In our drone's motor the outside turns: a steel ring with magnets inside runs round fixed coils. This part joins the ring to the shaft and drives the propeller, at up to 13,500 rpm and 0.64 N m.

Heights are from the motor's mounting face. The ring is 37.1 mm outside and 33.7 inside, and its top is at 27 mm. Fourteen magnets, 6 mm wide, are glued inside it with their upper ends at 24 mm; they need even spacing. The fixed core is 31 mm across, up to 24 mm, and its coils reach 26.2 mm within a radius of 15 mm. The shaft has a 7.4 mm collar ending at 27 mm, then a 6.03 mm seat, then an M5 thread. The propeller's plastic hub, 14 mm across, is clamped down at 32.1 mm and must not slip.

The coils need cooling air. 8,000 a year.

Ring and shaft must run true to each other, so the spigot and the bore are turned in one chucking, from aluminium 7075-T6. The bore is 6 mm, a press fit on the 6.03 mm seat.

The spigot is 33.66 mm outside, which leaves 0.04 for glue in the ring. Its 32 mm bore clears the core by 0.5 mm all round and leaves a 0.83 mm wall. The spigot's end is milled into fourteen notches, 6.06 mm wide and 2.5 deep. Each takes the end of a magnet, so the cap itself spaces them.

Six vents between radii of 8.2 and 16 mm let air through. The spokes between them are 2.4 mm wide; the peak torque puts only 0.64 / 0.016 = 40 N on all six at their outer ends. The crown slopes from a 1 mm rim up to a 14 mm seat, where 24 serrations, 0.3 mm deep, bite into the propeller's hub.

The part in CadQuery (millimetres):

```python
"""Bell cap."""

import math
import cadquery as cq

MOTOR_D = 37.1
MOTOR_L = 32.1
GLUE = 0.04  # on diameter
BEARING_BORE = 6
CAP_Z = 27
RING_BORE = 33.7
SPIGOT_H, SPIGOT_BORE, RIM_H, SEAT_D, SEAT_H = 3, 32, 1, 14, 1
SERRATIONS, SERRATION_H = 24, 0.3  # bite into the propeller's hub
VENTS, VENT_R, SPOKE_W, VENT_FILLET = 6, (8.2, 16), 2.4, 1.6
POLES = 14
MAGNET_W = 6
NOTCH_W, NOTCH_H = MAGNET_W + 0.06, 2.5  # the spigot ends in teeth that space the magnets
LEAD_IN = 0.3


def turned(profile):
    """A round piece from its section (radius, z), revolved about z."""
    return cq.Workplane("XZ").polyline(profile).close().revolve(360, (0, 0), (0, 1))


def vent_cutter():
    """The window between two spokes, about +x."""
    inner, outer = VENT_R
    half = math.radians(180 / VENTS)
    a, b = (half - math.asin(SPOKE_W / 2 / r) for r in VENT_R)
    return (
        cq.Workplane("XY")
        .moveTo(inner * math.cos(a), -inner * math.sin(a))
        .lineTo(outer * math.cos(b), -outer * math.sin(b))
        .threePointArc((outer, 0), (outer * math.cos(b), outer * math.sin(b)))
        .lineTo(inner * math.cos(a), inner * math.sin(a))
        .threePointArc((inner, 0), (inner * math.cos(a), -inner * math.sin(a)))
        .close()
        .extrude(MOTOR_L)
        .edges("|Z")
        .fillet(VENT_FILLET)
    )


bore, spigot, low = BEARING_BORE / 2, (RING_BORE - GLUE) / 2, CAP_Z - SPIGOT_H - NOTCH_H
cap = turned([(bore + LEAD_IN, CAP_Z), (SPIGOT_BORE / 2, CAP_Z), (SPIGOT_BORE / 2, low), (spigot - LEAD_IN, low), (spigot, low + LEAD_IN),
              (spigot, CAP_Z), (MOTOR_D / 2, CAP_Z), (MOTOR_D / 2, CAP_Z + RIM_H), (SEAT_D / 2, MOTOR_L - SEAT_H), (SEAT_D / 2, MOTOR_L),
              (bore, MOTOR_L), (bore, CAP_Z + LEAD_IN)])

notches = (
    cq.Workplane("XY", origin=(0, 0, low))
    .polarArray(spigot, 0, 360, POLES)
    .rect(NOTCH_W, NOTCH_W)
    .extrude(NOTCH_H)
)
cap = cap.cut(notches)

vent = vent_cutter().val()
vents = cq.Workplane("XY").polarArray(0, 0, 360, VENTS).eachpoint(lambda loc: vent.moved(loc), True)
cap = cap.cut(vents)

groove = (
    cq.Workplane("XY")
    .box(SEAT_D - BEARING_BORE + 1, SERRATION_H * math.sqrt(2), SERRATION_H * math.sqrt(2))
    .rotate((0, 0, 0), (1, 0, 0), 45)
    .val()
)
serrations = (
    cq.Workplane("XY", origin=(0, 0, MOTOR_L))
    .polarArray(SEAT_D / 2, 0, 360, SERRATIONS)
    .eachpoint(lambda loc: groove.moved(loc), True)
)
result = cap.cut(serrations)
```
